- The fixed ring that two spinning governor weights rub against to hold a clockwork's speed.
- Datum: the governor's axis and the inner face of the 0.8 mm motor plate that carries the ring.
- Weights: they sweep a 17 mm circle at rest and need 0.5 mm of travel each before they touch. They lie between 0.7 and 6.7 mm from the plate.
- Plate: two slots, 3.2 x 1.0 mm, centred 9.1 mm either side of the axis. A 1.55 mm pivot stands out behind the plate on the axis. One of the motor frame's tabs lies flat on the plate's back, over part of one slot, and reaches to 8.4 mm from the axis.
- A floor lies 9.8 mm from the axis on one side.
- Friction torque: up to 0.37 N mm at some 1,370 rpm.
- 1,000 a year, indoors.

The bore is fixed at 17 + 2 x 0.5 = 18 mm, and the floor allows a radius of 9.8 mm. A 0.5 mm wall gives 19 mm outside and leaves 0.3 mm there.

Turning such a thin ring from bar would waste nearly all of it. I cut a strip of DC01 with its tabs and curl it into a band, which butts with a narrow seam. The band is 7.5 mm wide, so it covers the weights' whole length with 0.8 mm over at the open edge.

Two tabs, each 3 mm wide, enter the plate's slots and keep the band from turning; 0.37 N mm at 9 mm is only 0.04 N. One is long and is clinched inward over the back of the plate, ending 5 mm from the axis, clear of the pivot. The other goes into the slot that the frame's tab partly covers, so it ends flush and is spread in its slot. The seam sits a quarter turn from both.

The model, in OpenSCAD:

```openscad
// Governor drum. A curled band on the rear plate's inner face, z = 0; its tab on +Y is clinched over the plate, and that on -Y is spread in its slot.

$fn = 180;

STOUT_TIN = 0.5;
PLATE = 0.8;
SEAM = 0.1;  // room for the solder
ROLL_FLAT = 0.5;  // the strip's edge that the curling tool grips
REAR_Y = 19.5;
TAB_W = 3;
DRUM_D = 19;
DRUM_Y = 12;
DRUM_TAB_L = 4;

clinched = true;

function polar(r, angle) = [r * cos(angle), r * sin(angle)];

// A strip curled into a tube that is shut but for the solder; the seam lies on -X.
module tube_section(d, t) {
    bend = 360 - (ROLL_FLAT + 1.5 * SEAM) / (d / 2 - t) * 180 / PI;
    polygon(concat(
        [[-d / 2, ROLL_FLAT]],
        [for (i = [0 : $fn]) polar(d / 2, 180 + bend * i / $fn)],
        [for (i = [$fn : -1 : 0]) polar(d / 2 - t, 180 + bend * i / $fn)],
        [[t - d / 2, ROLL_FLAT]]
    ));
}

module clinched_tab() {
    r = TAB_W * 0.4;
    end_y = DRUM_D / 2 - STOUT_TIN - DRUM_TAB_L;
    translate([0, 0, PLATE])
        linear_extrude(STOUT_TIN)
            intersection() {
                hull() {
                    for (side = [-1, 1])
                        translate([side * (TAB_W / 2 - r), end_y + r])
                            circle(r);
                    translate([-TAB_W / 2, end_y + r])
                        square([TAB_W, DRUM_D - r]);
                }
                circle((DRUM_D - STOUT_TIN) / 2);
            }
}

module drum() {
    difference() {
        translate([0, 0, DRUM_Y - REAR_Y])
            linear_extrude(REAR_Y - DRUM_Y + PLATE + STOUT_TIN + (clinched ? 0 : DRUM_TAB_L))
                tube_section(DRUM_D, STOUT_TIN);

        // The band ends at the plate, but for the two tabs
        linear_extrude(2 * DRUM_TAB_L)
            difference() {
                circle(DRUM_D);
                square([TAB_W, 3 * DRUM_D], center = true);
            }

        // The tab on -Y ends flush with the plate
        translate([-DRUM_D / 2, -DRUM_D, PLATE])
            cube(DRUM_D);
    }
    if (clinched)
        clinched_tab();
}

drum();
```
